- Lets a bolt clamp a cart's front bench to the seat stand without crushing the stand's hollow bar, or the plastic deck between them.
- Datum: the bar's top face. The bar is 25 mm square with 2 mm walls, and can be drilled through.
- The bolt is M8, class 8.8, upright, tightened to about 16.5 kN. Its nut bears under the bar.
- The deck lies on the datum. It is nominally 3 mm thick but may be up to 5, has a 20 mm hole, and must slide as it warms.
- A sponge washer, 14 mm bore and 4 mm thick, lies on the deck and is to be lightly squeezed by the bench.
- Rain gets in. 1,200 a year.

The bolt's whole squeeze must run through steel. Tube of 14 × 2.5 mm has 90 mm² of section, so 16.5 kN gives 183 MPa, about half of what S355 bears. Its 9 mm bore lets the M8 bolt through with room for welding errors.

The height is the real choice. Flush with the deck, the tube would let the bench pinch the shell and stop it sliding. I let it stand 6 mm above the bar: 1 mm clear of the thickest deck, while over a 3 mm deck the sponge washer is squeezed from 4 mm to 3. With the bar's 25 mm that makes 31 mm, sawn square at both ends and tumbled.

In the deck's 20 mm hole the tube leaves 3 mm all round for movement. It is welded into the bar, so it cannot drop when the bolt is out. Nothing else stops it from sliding down through its hole, so the weld also carries the bench and its riders. The weld goes round its foot, under the bar, and is ground flush for the nut before the bar is painted. The bar's lower hole is first countersunk 1.5 mm deep, so that grinding leaves a seam: 1.5 mm round a 14 mm tube is 66 mm², and two riders of 80 kg, all on one tube, load it with 24 MPa. On top, a 3 mm bead would fill the deck's room to move; there, sealant closes the gap round the tube after painting, or rain would stand in the bar.

The model, in build123d:

```python
"""Seat crush tube, upright along z. The origin is the middle of the tube; the bar's top face, the datum, lies at z = 9.5."""

from math import acos, sin, tan
from build123d import *

DECK_STAND = 6  # the crush tubes stand this far above the frame, clear of a deck that has kept all 5 mm of its sheet
SQUARE = (25, 25, 2, 3)
CRUSH_TUBE = (14, 2.5)
X, Y, Z = Vector(1, 0, 0), Vector(0, 1, 0), Vector(0, 0, 1)


def at(origin, z=Z, x=None):
    """The place with this origin whose z axis, and x axis if given, point these ways."""
    z = Vector(z).normalized()
    x = Vector(x) if x is not None else (X if abs(z.X) < 0.9 else Y)
    return Location(Plane(Vector(origin), x - z * x.dot(z), z))


def path_edges(points, radii, closed=False):
    """Straights and arcs through these corners, each rounded with its radius."""
    points, corners = [Vector(p) for p in points], []
    for k, (p, r) in enumerate(zip(points, radii)):
        if not r:
            corners.append((p, None, p))
            continue
        back, on = (points[k - 1] - p).normalized(), (points[(k + 1) % len(points)] - p).normalized()
        half = acos(back.dot(on)) / 2
        corners.append((p + back * (r / tan(half)), p + (back + on).normalized() * (r / sin(half) - r), p + on * (r / tan(half))))
    edges = []
    for k, (start, middle, end) in enumerate(corners):
        if middle is not None:
            edges.append(Edge.make_three_point_arc(start, middle, end))
        following = corners[(k + 1) % len(corners)][0]
        if (closed or k < len(corners) - 1) and (following - end).length > 1e-4:
            edges.append(Edge.make_line(end, following))
    return edges


def outline(corners, inset=0):
    """A face from corners (u, v) or (u, v, radius), drawn in by inset all round."""
    points = [Vector(*c[:2]) for c in corners]
    ways = [(b - a).normalized() for a, b in zip(points, points[1:] + points[:1])]
    hand = 1 if sum(a.cross(b).Z for a, b in zip(points, points[1:] + points[:1])) > 0 else -1
    moved, radii = [], []
    for k, c in enumerate(corners):
        a, b = Z.cross(ways[k - 1]) * hand, Z.cross(ways[k]) * hand
        moved.append(points[k] + (a + b) * (inset / (1 + a.dot(b))))
        radii.append(c[2] - (inset if a.cross(b).Z * hand > 0 else -inset) if len(c) > 2 else 0)
    return Face(Wire(path_edges(moved[::hand], radii[::hand], closed=True)))


def bores(holes):
    """The cutters for holes given as (middle, direction, diameter, length)."""
    return [Solid.make_cylinder(d / 2, length, Plane(at(Vector(p) - Vector(way).normalized() * (length / 2), way))) for p, way, d, length in holes]


def turned(outside, bore=(), holes=()):
    bore = bore or [(0, outside[0][1]), (0, outside[-1][1])]
    with BuildPart() as piece:
        with BuildSketch(Plane.XZ):
            add(outline([*outside, *reversed(bore)]))
        revolve(axis=Axis.Z)
        if holes:
            add(bores(holes), mode=Mode.SUBTRACT)
    return piece.part


def crush_tube(d, wall, length):
    return turned(*[[(r, -length / 2), (r, length / 2)] for r in (d / 2, d / 2 - wall)])


result = crush_tube(*CRUSH_TUBE, SQUARE[1] + DECK_STAND)
```
